In a round feed mixer, feed at the floor has to be thrown outward through a door opening 500 wide and 400 high. This part does it, riding on the auger's lowest plate. That plate is 8 mm thick and nearly level, about 60 mm above the tub floor. Its outer edge is a straight chord from a leading corner at 685 mm radius to a trailing one at 660, 72° behind; the tub's wall is at 700. The auger turns at 30 rpm, and all its peak torque of 3.3 kN m can come onto this part. Forty are needed a year, for wet, abrasive feed.

An upright fin along the trailing half of the chord is enough. There the chord's radius grows toward the rear, so as the auger turns the fin works as a ramp and drives feed outward, with no curve or fold in it.

It is a flat laser-cut blank of 7.94 mm S355, 220 long and 80 high, welded along its straight foot. Its top lies about 140 mm above the tub floor, well inside the height of the door.

The last third has the full height. From there the top slopes down to 15 mm at the leading end, so the fin enters the feed gradually. The two upper corners are rounded to 10 mm.

Feed presses square to the face, on a line that passes about 250 mm from the auger's axis, so the full torque means 3.3/0.25 = 13 kN. Spread over the face it acts about 33 mm up, and the foot bears 13,200 x 33/2,310 mm³, about 190 MPa on average. Under the full-height third it bears more: the pressure is 13,200/12,800 mm² = 1.03 MPa, and 1.03 x 80²/2 over 7.94²/6 makes about 310 MPa. S355 yields at 355, so it carries this too, but with little to spare.

CAD program (FreeCAD, mm):

```python
"""Kicker. It throws the feed out through the door."""

import FreeCAD as App
import Part
from FreeCAD import Vector

T8 = 7.94
KICKER = (220, 80)


length, height = KICKER
points = [(-length, 0), (0, 0), (0, height), (-length / 3, height), (-length, 15)]
flat = Part.Face(Part.makePolygon([Vector(x, y, 0) for x, y in points + points[:1]]))
kicker = flat.extrude(Vector(0, 0, T8))

# the two upright edges at the top of the outline
corners = [
    e for e in kicker.Edges
    if abs(e.CenterOfMass.z - T8 / 2) < 0.01 and abs(e.CenterOfMass.y - height) < 0.01
]
kicker = kicker.makeFillet(10, corners)

result = kicker
Part.show(result)
```
